- Body of a model servo, holding motor, sensor and gears. Millimetres; Z from the base, X and Y from the body's centre.
- Mount: 41 × 21 opening; ears rest at Z 25.3, screw pads Ø4.4 on 48.5 × 10.
- Motor: Ø17.4 × 18, X −8.7, face Z 21.1, M1.6 screws at Y ±6, 3.4 W. Its Ø3.48 pinion reaches Z 24.75.
- Sensor: 11 square, X 10.3, top Z 20.6, Ø4 shaft upward; M1.6 screw at X 3.1 through a lug, top Z 18.
- Bearing round that shaft: bore 6, Z 24.6–27.1, 300 N.
- Pins Ø2.1: X −0.45, in a Ø3.5 bush from Z 21.5; X −9.45, foot Z 25.5.
- Wheels: Ø14.1 round the first pin, Z 23.05–24.05; a bell, bore Ø7.2, round the second, Z 24.4–27.8; Ø17 at X 10.3 from Z 26.2.
- Covers: joints Z 2.2 and 29.2, lips 38.8 × 18.8, the lower 1.5 deep and the upper 2.2, O-ring cord 0.5. M2 screws at X ±17.8, Y ±7.8 in both; M1.6 at X 3.2, Y ±8.25 in the top one.
- Flat lead out at +X, 4.8 wide, Z 3.1–4.7, in a rubber grommet 6.6 wide, Z 2.1–5.6.
- Splashes; 5,000 a year.

Heat from the motor and accurate gear centres both point to one piece of aluminium, so I mill it from 6061-T6 bar, ream the fits and anodise the rest. A 1.6 mm deck joins the walls. The motor pushes up into a 17.44 mm bore against its underside, and the gears stand on top.

The bearing rides on a 5.99 mm spigot, bored 4.2 mm for the sensor's shaft. At its foot 300 N × 1.25 mm / 16 mm³ gives 23 MPa. The second pin would stand on the motor pinion, so a 6.6 mm tower bridges over it, hollow up to Z 25. The tower fits inside the bell with 0.3 mm round it, and is cut back to clear the 14.1 mm wheel by 0.2 mm.

Both joints have a 30° bevel that leads in the cover's lip and squeezes the ring. Cooling grooves 0.5 mm deep wrap the ends and leave 1.0 mm of wall beside the motor.

The model, in CadQuery:

```python
"""Middle case."""

import math
import cadquery as cq

LENGTH = 40.5
WIDTH = 20.5
CORNER_R = 1.8
LOW_SEAM, TOP_SEAM = 2.2, 29.2
EAR_SPAN, EAR_W, EAR_Z, EAR_T, EAR_TIP_R, EAR_BLEND_R = 54.5, 18.6, 25.3, 2.5, 2.0, 6.0
MOUNT_X, MOUNT_Y, MOUNT_D, MOUNT_SLOT = 48.5, 10.0, 4.4, 2.8  # standard servo mounting pattern
GROOVES, GROOVE_Z, GROOVE_PITCH, GROOVE_W, GROOVE_DEPTH = 6, 6.75, 3.1, 1.5, 0.5
GROOVE_LONG, GROOVE_SHORT, GROOVE_RUNOUT_R = 15.2, 5.5, 3.5  # along the sides, from each end
GROOVE_RUNOUT = math.sqrt(GROOVE_DEPTH * (2 * GROOVE_RUNOUT_R - GROOVE_DEPTH))
GROOVE_ENDS = [LENGTH / 2 - run + GROOVE_RUNOUT for run in (GROOVE_LONG, GROOVE_SHORT)]  # of the full depth
LEAD_IN, LEAD_H = 0.2, 0.35  # lead-in chamfers, 30 degrees from the axis
SCREW_X, SCREW_Y, SIDE_SCREW_X, SIDE_SCREW_Y = 17.8, 7.8, 3.2, 8.25
CORNER_SCREWS = [(sx * SCREW_X, sy * SCREW_Y) for sx, sy in ((1, 1), (-1, 1), (-1, -1), (1, -1))]
SIDE_SCREWS = [(SIDE_SCREW_X, SIDE_SCREW_Y), (SIDE_SCREW_X, -SIDE_SCREW_Y)]
M16_CLEAR = 1.7
TOP_THREAD, SIDE_THREAD, BASE_THREAD = 5.6, 3.6, 4.8  # tapped depths
TAP_ROOM = 1.2  # drilled on under a blind thread
REAM_STOCK, REAM_ROOM = 0.2, 0.5  # a reamed seat's pilot hole is so much narrower and deeper
LIP_INSET, LOW_LIP_H, TOP_LIP_H, LIP_R, LIP_PLAY = 0.85, 1.5, 2.2, 1.6, 0.03
LOW_LEDGE, TOP_LEDGE = LOW_SEAM + LOW_LIP_H, TOP_SEAM - TOP_LIP_H
GLAND_W = 0.55
GLAND_ANGLE = 30
GLAND_H = (GLAND_W - LIP_PLAY) / math.tan(math.radians(GLAND_ANGLE))
# Gears: module, teeth
MOTOR_PINION, WHEEL_1 = (0.3, 9), (0.3, 46)
PINION_2, WHEEL_3 = (0.4, 10), (0.4, 35)
PINION_3, OUTPUT_WHEEL = (0.5, 10), (0.5, 33)


def centres(pinion, wheel):
    return pinion[0] * (pinion[1] + wheel[1]) / 2


OUTPUT_X = 10.3
CENTRE_X = OUTPUT_X - centres(PINION_3, OUTPUT_WHEEL)
OUTER_X = CENTRE_X - centres(PINION_2, WHEEL_3)
MOTOR_X = CENTRE_X - centres(MOTOR_PINION, WHEEL_1)
BOARD_Z = 2.3
BOARD_T = 0.8
MOTOR_D = 17.4
MOTOR_L = 18.0
MOTOR_PLAY = 0.04
MOTOR_Z = BOARD_Z + BOARD_T
MOTOR_SCREW_Y, MOTOR_SPOT_D, MOTOR_SPOT_H = 6.0, 3.5, 0.3
MOTOR_SCREWS = [(MOTOR_X, MOTOR_SCREW_Y), (MOTOR_X, -MOTOR_SCREW_Y)]
DECK_UNDER, DECK_TOP = MOTOR_Z + MOTOR_L, 22.7
BAY_L, BAY_W, BAY_START, BAY_TOP, BAY_R, COLUMN_R = 37.4, 17.5, -2.5, 18.0, 2.9, 1.9
ROOM_R, ROOM_PAD_R, ROOM_FILLET = 8.65, 1.45, 2.1
WHEEL_1_ROOM_R = 7.25
TOWER_D, TOWER_TOP, TOWER_BORE_D, TOWER_BORE_TOP = 6.6, 27.5, 4.3, 25.0
PIN_D = 2.1
PIN_TOP = 34.5
CENTRE_PIN_L = 13.0
OUTER_PIN_L = 9.0
CENTRE_PIN_Z, OUTER_PIN_Z, PIN_SEAT_D = PIN_TOP - CENTRE_PIN_L, PIN_TOP - OUTER_PIN_L, PIN_D - 0.02
BUSH_D = 3.5
BEARING_BORE = 6.0
INNER_RING_D = 7.2
JOURNAL_D = BEARING_BORE - 0.01
LOW_BEARING_Z = 24.6
SPIGOT_TOP = 27.0
POT_W = 11.0
POT_R = 2.1
POT_TOP = 20.6
POT_PLAY = 0.1
POT_SHAFT_HOLE = 4.2
POT_SCREW_X = 3.1
NOTCH_W, NOTCH_TOP = 6.4, 5.5


def level(z):
    return cq.Workplane("XY", origin=(0, 0, z))


def rounded_rect(length, width, r):
    return cq.Sketch().rect(length, width).vertices().fillet(r)


def case_outline():
    return rounded_rect(LENGTH, WIDTH, CORNER_R)


def lip_outline(more=0.0):
    return rounded_rect(LENGTH - 2 * (LIP_INSET - more), WIDTH - 2 * (LIP_INSET - more), LIP_R + more)


def ears():
    plate = level(EAR_Z).placeSketch(rounded_rect(EAR_SPAN, EAR_W, EAR_TIP_R)).extrude(EAR_T)
    plate = plate.union(level(EAR_Z).placeSketch(case_outline()).extrude(EAR_T))
    plate = (
        plate.edges("|Z")
        .filter(lambda e: abs(abs(e.Center().y) - EAR_W / 2) < 1e-4 and abs(e.Center().x) < LENGTH / 2)
        .fillet(EAR_BLEND_R)
    )
    holes = level(EAR_Z).rarray(MOUNT_X, MOUNT_Y, 2, 2).circle(MOUNT_D / 2).extrude(EAR_T)
    slots = level(EAR_Z).rarray(EAR_SPAN, MOUNT_Y, 2, 2).rect(EAR_SPAN - MOUNT_X, MOUNT_SLOT).extrude(EAR_T)
    return plate.cut(holes).cut(slots)


def groove(z):
    """What one groove takes out of the cable end: a band round both corners that runs out on each side."""
    near, far = GROOVE_ENDS
    x, y, r = LENGTH / 2 - GROOVE_DEPTH, WIDTH / 2 - GROOVE_DEPTH, CORNER_R - GROOVE_DEPTH
    side = y + GROOVE_RUNOUT_R
    return (
        level(z)
        .moveTo(LENGTH, -WIDTH)
        .lineTo(near - GROOVE_RUNOUT_R, -WIDTH)
        .lineTo(near - GROOVE_RUNOUT_R, -side)
        .tangentArcPoint((near, -y), relative=False)
        .lineTo(x - r, -y)
        .tangentArcPoint((x, r - y), relative=False)
        .lineTo(x, y - r)
        .tangentArcPoint((x - r, y), relative=False)
        .lineTo(far, y)
        .tangentArcPoint((far - GROOVE_RUNOUT_R, side), relative=False)
        .lineTo(far - GROOVE_RUNOUT_R, WIDTH)
        .lineTo(LENGTH, WIDTH)
        .close()
        .extrude(GROOVE_W)
    )


def bay():
    """The room for potentiometer and board parts, beside the motor."""
    height = BAY_TOP - LOW_LEDGE
    columns = level(LOW_LEDGE).pushPoints(CORNER_SCREWS).circle(COLUMN_R).extrude(height)
    return (
        cq.Workplane("XY", origin=(BAY_START, 0, LOW_LEDGE))
        .box(BAY_L / 2 - BAY_START, BAY_W, height, centered=(False, True, False))
        .cut(columns)
        .edges("|Z")
        .fillet(BAY_R)
    )


def gear_room():
    half = math.sqrt(ROOM_PAD_R**2 - (ROOM_R - SIDE_SCREW_Y) ** 2)
    left, right, pad_y = SIDE_SCREW_X - half, SIDE_SCREW_X + half, SIDE_SCREW_Y - ROOM_PAD_R
    return (
        level(DECK_TOP)
        .moveTo(OUTPUT_X, -ROOM_R)
        .threePointArc((OUTPUT_X + ROOM_R, 0), (OUTPUT_X, ROOM_R))
        .lineTo(right, ROOM_R)
        .threePointArc((SIDE_SCREW_X, pad_y), (left, ROOM_R))
        .lineTo(-OUTPUT_X, ROOM_R)
        .threePointArc((-OUTPUT_X - ROOM_R, 0), (-OUTPUT_X, -ROOM_R))
        .lineTo(left, -ROOM_R)
        .threePointArc((SIDE_SCREW_X, -pad_y), (right, -ROOM_R))
        .close()
        .extrude(TOP_LEDGE - DECK_TOP)
        .edges("|Z")
        .filter(lambda e: abs(e.Center().x - SIDE_SCREW_X) < 2 * ROOM_PAD_R)
        .fillet(ROOM_FILLET)
    )


def post(x, d, top):
    """A post on the deck, cut back where gear 1 passes."""
    wheel_room = (
        cq.Workplane(cq.Plane((CENTRE_X, 0, DECK_TOP), (0, 1, 0), (0, 0, 1)))
        .circle(WHEEL_1_ROOM_R)
        .extrude(top - DECK_TOP)
    )
    return level(DECK_TOP).moveTo(x, 0).circle(d / 2).extrude(top - DECK_TOP).cut(wheel_room)


def lead(x, z, low_r, high_r):
    return cq.Solid.makeCone(low_r, high_r, LEAD_H, cq.Vector(x, 0, z))


case = level(LOW_SEAM).placeSketch(case_outline()).extrude(TOP_SEAM - LOW_SEAM)
case = case.union(ears())

# Cooling grooves, the same at both ends
for k in range(GROOVES):
    band = groove(GROOVE_Z + k * GROOVE_PITCH)
    case = case.cut(band).cut(band.rotate((0, 0, 0), (0, 0, 1), 180))

# Pilots and glands for both covers
for seam, depth, way in ((LOW_SEAM, LOW_LIP_H, 1), (TOP_SEAM, TOP_LIP_H, -1)):
    inward = cq.Plane((0, 0, seam), (1, 0, 0), (0, 0, way))
    case = case.cut(cq.Workplane(inward).placeSketch(lip_outline(GLAND_W)).extrude(GLAND_H, taper=GLAND_ANGLE))
    case = case.cut(cq.Workplane(inward).placeSketch(lip_outline(LIP_PLAY)).extrude(depth))

# Gear room, with the tower for the outer pin and the spigot for the lower bearing
case = case.cut(gear_room())
for x, d, top in (
    (OUTER_X, TOWER_D, TOWER_TOP),
    (OUTPUT_X, INNER_RING_D, LOW_BEARING_Z),
    (OUTPUT_X, JOURNAL_D, SPIGOT_TOP - LEAD_H),
):
    case = case.union(post(x, d, top))
case = case.union(lead(OUTPUT_X, SPIGOT_TOP - LEAD_H, JOURNAL_D / 2, JOURNAL_D / 2 - LEAD_IN))

# Motor bore, bay and the potentiometer's seat
bore_r = (MOTOR_D + MOTOR_PLAY) / 2
for r, top in ((bore_r, DECK_UNDER), (TOWER_BORE_D / 2, TOWER_BORE_TOP)):
    case = case.cut(level(LOW_LEDGE).moveTo(MOTOR_X, 0).circle(r).extrude(top - LOW_LEDGE))
case = case.cut(lead(MOTOR_X, LOW_LEDGE, bore_r + LEAD_IN, bore_r))
case = case.cut(bay())
pot_seat = (
    cq.Workplane("XY", origin=(OUTPUT_X, 0, LOW_LEDGE))
    .placeSketch(rounded_rect(POT_W + 2 * POT_PLAY, POT_W + 2 * POT_PLAY, POT_R))
    .extrude(POT_TOP - LOW_LEDGE)
)
case = case.cut(pot_seat)

# Notch for the grommet
notch = cq.Workplane("XY", origin=(LENGTH / 2, 0, LOW_SEAM)).box(
    2 * (LENGTH - BAY_L), NOTCH_W, NOTCH_TOP - LOW_SEAM, centered=(True, True, False)
)
case = case.cut(notch)

# Seats and holes in the deck
holes = [
    ([(OUTPUT_X, 0)], POT_SHAFT_HOLE, BAY_TOP, SPIGOT_TOP),
    ([(CENTRE_X, 0)], BUSH_D, CENTRE_PIN_Z, DECK_TOP),
    ([(CENTRE_X, 0)], BUSH_D - REAM_STOCK, CENTRE_PIN_Z - REAM_ROOM, DECK_TOP),
    ([(OUTER_X, 0)], PIN_SEAT_D, OUTER_PIN_Z, TOWER_TOP),
    ([(OUTER_X, 0)], PIN_D - REAM_STOCK, TOWER_BORE_TOP, TOWER_TOP),
    ([(POT_SCREW_X, 0)], 1.6, BAY_TOP, DECK_TOP),
    (MOTOR_SCREWS, M16_CLEAR, DECK_UNDER, DECK_TOP),
    (MOTOR_SCREWS, MOTOR_SPOT_D, DECK_TOP - MOTOR_SPOT_H, DECK_TOP),
    (CORNER_SCREWS, 2, TOP_LEDGE - TOP_THREAD, TOP_LEDGE),
    (CORNER_SCREWS, 1.6, TOP_LEDGE - TOP_THREAD - TAP_ROOM, TOP_LEDGE),
    (CORNER_SCREWS, 2, LOW_LEDGE, LOW_LEDGE + BASE_THREAD),
    (CORNER_SCREWS, 1.6, LOW_LEDGE, LOW_LEDGE + BASE_THREAD + TAP_ROOM),
    (SIDE_SCREWS, 1.6, TOP_LEDGE - SIDE_THREAD, TOP_LEDGE),
    (SIDE_SCREWS, 1.25, TOP_LEDGE - SIDE_THREAD - TAP_ROOM, TOP_LEDGE),
]
for points, d, low, high in holes:
    case = case.cut(level(low).pushPoints(points).circle(d / 2).extrude(high - low))
for x, d, mouth in ((CENTRE_X, BUSH_D, DECK_TOP), (OUTER_X, PIN_SEAT_D, TOWER_TOP)):
    case = case.cut(lead(x, mouth - LEAD_H, d / 2, d / 2 + LEAD_IN))

result = case
```
